Two of the M3 screws that hold an output flange to its gear cross an open notch in the gear's face. Under the flange's thin web there is then nothing to clamp against. Fill that gap.

The notch is 3.5 mm deep and 6 mm wide. Its back wall lies 2.4 mm from the screw's axis, and its outer side is open. The screw clamps with up to 2 kN and must pass freely. The part is dropped in from above before the flange goes on, and it has to lie flush with the gear's face. Indoor use, no motion between the pieces. The need is 3,000 a year.

A plain tube does the job: 3.2 mm bore for the M3 screw, and 3.5 mm long to lie flush. The back wall allows at most 4.8 mm outside, so I take 4.5, which drops in with 0.15 mm to spare.

That leaves π/4 × (4.5² − 3.2²) = 7.9 mm² under the screw. At 2 kN the stress is about 254 MPa. This is too near the yield of 6061, roughly 275 MPa, but only about half that of 7075, so 7075 aluminium it is. The sleeve is finished on the bar and parted off to length, which is the one size that matters. Tumbling takes off the burrs, so I draw no chamfers that would cost bearing area.

CAD program (CadQuery, mm):

```python
"""Screw sleeve. It stands in a notch of the circular spline, so that the flange screw clamps through solid metal."""

import cadquery as cq

OUTPUT_HOLE_D = 3.2
SPLINE_NOTCH_H = 3.5
SLEEVE_D = 4.5

result = (
    cq.Workplane("XY")
    .circle(SLEEVE_D / 2)
    .circle(OUTPUT_HOLE_D / 2)
    .extrude(SPLINE_NOTCH_H)
)
```
